Front panel of a 1U power supply; it closes the case and carries what faces the aisle. Positions are x from the middle, y back from the front face, z up from the underside, in mm.

The case's floor and walls start at y 1; the walls' inner faces are at x ±37.2, with 2.5 mm rivet holes at y 5.5, z 6.5 and 33.7. The lid's underside is at z 39.6, but lid and floor are cut away right of x −5. One M3 lid screw comes down at (−10.5, 5).

To carry: a 40 mm fan centred at (15.5, 20.2), its four 4 mm screws 32 apart with 6 mm, 120° heads; a snap-in C14 inlet at (−19, 16), opening 27.5 x 20; a lamp holder, 4 mm hole, at (−17.5, 32).

A latch strip passes at x −32.6 to −25.1, z 38.6 to 39.3. It moves 4.5 to the right and must be stopped there. A cord may pull the inlet with 50 N. Keep 12 mm fingers out. 100,000 a year.

Everything here is holes in a face, so I stamp it from 0.8 mm galvanised steel in a progressive die and fold a 10 mm flange back along each wall for the rivets. The flanges start at z 1.8, clear of the floor's bend.

The fan blows through 21 square holes of 6.6 at a pitch of 7.8, the outer ones trimmed to a 40 mm circle. The webs are 1.2 mm, wider than the sheet is thick, so the punches last, and no finger passes. The four corner cells stay solid for the countersunk fan screws. Between grille and inlet 1.8 mm of steel remains.

Right of x −4.9 the face rises to 40.4, to fill the gap that the lid leaves; elsewhere it ends under the lid at 39.6. A notch in the top edge lets the latch strip through, and its right end at x −20.5 is the stop. A tab 9 mm wide is bent back for the lid's screw, with a drawn collar that makes the thread 1.8 mm long.

The model, in FreeCAD:

```python
"""Front panel."""

import math
import FreeCAD as App
import Part
from FreeCAD import Vector

W = 76
H_FRONT = 40.4
T, R = 0.8, 0.8  # sheet and inside bend radius
RELIEF, PLAY = 1, 0.1
IN = W / 2 - T  # inner face of a wall
WALL_TOP = 37
TOP_SCREWS, TAB_W, TAB_L = ((-33, 50), (-10.5, 5)), 9, 9
COLLAR_H = 1
CONE = 120
FLANGE_L, PANEL_RIVET_Y, PANEL_RIVET_Z = 10, 5.5, (6.5, 33.7)
CELL, CELL_PITCH, GRILLE_D = 6.6, 7.8, 40
INLET_X = -19
INLET_Z = 16
INLET_CUT = (27.5, 20)
LAMP_X, LAMP_Z, LAMP_HOLE, VENT_X, VENT_D = -17.5, 32, 4, -10.5, 3.5
RIVET_D = 2.5
FAN_PITCH = 32
FAN_X = 15.5
FAN_Z = H_FRONT / 2
FAN_SCREW = 4
FAN_SCREW_HEAD = 6
FILM_X = -5
LEAF_T, LEAF_R, LEAF_OFF = 0.7, 2.8, 0.8
ROOT_Y = 34
PLATE_Z = 39.3
PLATE_W = 7.5
STROKE = 7.5
WEB_X = -IN + LEAF_OFF + LEAF_T / 2
PLATE_X = WEB_X + LEAF_T / 2 + LEAF_R + 0.3
NOTCH_X = PLATE_X - 0.3, PLATE_X + PLATE_W + ROOT_Y * math.tan(math.radians(STROKE)) + PLAY

X, Y, Z = Vector(1, 0, 0), Vector(0, 1, 0), Vector(0, 0, 1)


def block(xs, ys, zs):
    """Box between three pairs of limits."""
    return Part.makeBox(
        xs[1] - xs[0], ys[1] - ys[0], zs[1] - zs[0], Vector(xs[0], ys[0], zs[0])
    )


def edges_along(shape, axis):
    """Edges parallel to an axis."""
    return [e for e in shape.Edges if abs(e.tangentAt(e.FirstParameter).dot(axis)) > 0.999]


def front_edges(shape, axis):
    """Edges parallel to an axis, at the lowest Y."""
    limit = shape.BoundBox.YMin + 0.01
    return [e for e in edges_along(shape, axis) if e.CenterOfMass.y < limit]


def patch(xs, zs, r):
    """Piece of the front sheet between two pairs of limits, with rounded corners."""
    piece = block(xs, (0, T), zs)
    return piece.makeFillet(r, edges_along(piece, Y))


def bent_tab(ys, zs, r):
    """Block as wide as the tab, with its upper front edge rounded."""
    piece = block(tab_sides, ys, zs)
    edge = max(front_edges(piece, X), key=lambda e: e.CenterOfMass.z)
    return piece.makeFillet(r, [edge])


def drill(d, x, z):
    """Cylinder through the front sheet."""
    return Part.makeCylinder(d / 2, T, Vector(x, 0, z), Y)


flat, foot, top = IN - T - R - 0.4, T + R + 2 * PLAY, H_FRONT - T
tab_x, tab_y = TOP_SCREWS[1]
tab_sides = (tab_x - TAB_W / 2, tab_x + TAB_W / 2)

# front sheet with a flange at each side
outer = block((-IN, IN), (0, FLANGE_L), (foot, top))
outer = outer.makeFillet(R + T, front_edges(outer, Z))
inner = block((-IN + T, IN - T), (T, FLANGE_L), (foot, top))
inner = inner.makeFillet(R, front_edges(inner, Z))
panel = (
    outer.cut(inner)
    .fuse(patch((-flat, flat), (0, top), 0.5))
    .fuse(patch((FILM_X + PLAY, flat), (0, H_FRONT), 0.5))
    .removeSplitter()
)

# square cells within a circle, without the four corner cells
cells = [
    (FAN_X + i * CELL_PITCH, FAN_Z + j * CELL_PITCH)
    for i in range(-2, 3)
    for j in range(-2, 3)
    if abs(i * j) < 4
]
disc = drill(GRILLE_D, FAN_X, FAN_Z)
grille = []
for x, z in cells:
    cell = block((x - CELL / 2, x + CELL / 2), (0, T), (z - CELL / 2, z + CELL / 2)).common(disc)
    grille.append(cell.makeFillet(0.5, edges_along(cell, Y)))
inlet = patch(
    (INLET_X - INLET_CUT[0] / 2, INLET_X + INLET_CUT[0] / 2),
    (INLET_Z - INLET_CUT[1] / 2, INLET_Z + INLET_CUT[1] / 2),
    2,
)
panel = (
    panel.cut(grille)
    .cut(inlet)
    .cut(patch(NOTCH_X, (PLATE_Z - LEAF_T - 0.6, H_FRONT + 1), 0.4))  # its right end stops the latch
    .cut(patch((tab_sides[0] - RELIEF, tab_sides[1] + RELIEF + PLAY), (WALL_TOP + 0.4, H_FRONT + 1), 0.4))
)
panel = panel.cut(drill(LAMP_HOLE, LAMP_X, LAMP_Z)).cut(drill(VENT_D, VENT_X, LAMP_Z))

# bent tab with an extruded M3 collar
tab = bent_tab((0, TAB_L), (WALL_TOP, top), R + T).cut(
    bent_tab((T, TAB_L), (WALL_TOP, top - T), R)
)
collar = Part.makeCylinder((3 + T) / 2, T + COLLAR_H, Vector(tab_x, tab_y, top), -Z)
thread = Part.makeCylinder(3 / 2, T + COLLAR_H, Vector(tab_x, tab_y, top), -Z)
panel = panel.fuse(tab).fuse(collar).cut(thread)

# fan screws, then rivets through both flanges
head_h = FAN_SCREW_HEAD / 2 / math.tan(math.radians(CONE / 2))
for x in (FAN_X - FAN_PITCH / 2, FAN_X + FAN_PITCH / 2):
    for z in (FAN_Z - FAN_PITCH / 2, FAN_Z + FAN_PITCH / 2):
        head = Part.makeCone(FAN_SCREW_HEAD / 2, 0, head_h, Vector(x, 0, z), Y)
        panel = panel.cut(drill(FAN_SCREW + 0.3, x, z).fuse(head))
for z in PANEL_RIVET_Z:
    panel = panel.cut(
        Part.makeCylinder((RIVET_D + PLAY) / 2, W, Vector(-W / 2, PANEL_RIVET_Y, z), X)
    )

result = panel.removeSplitter()
Part.show(result)
```
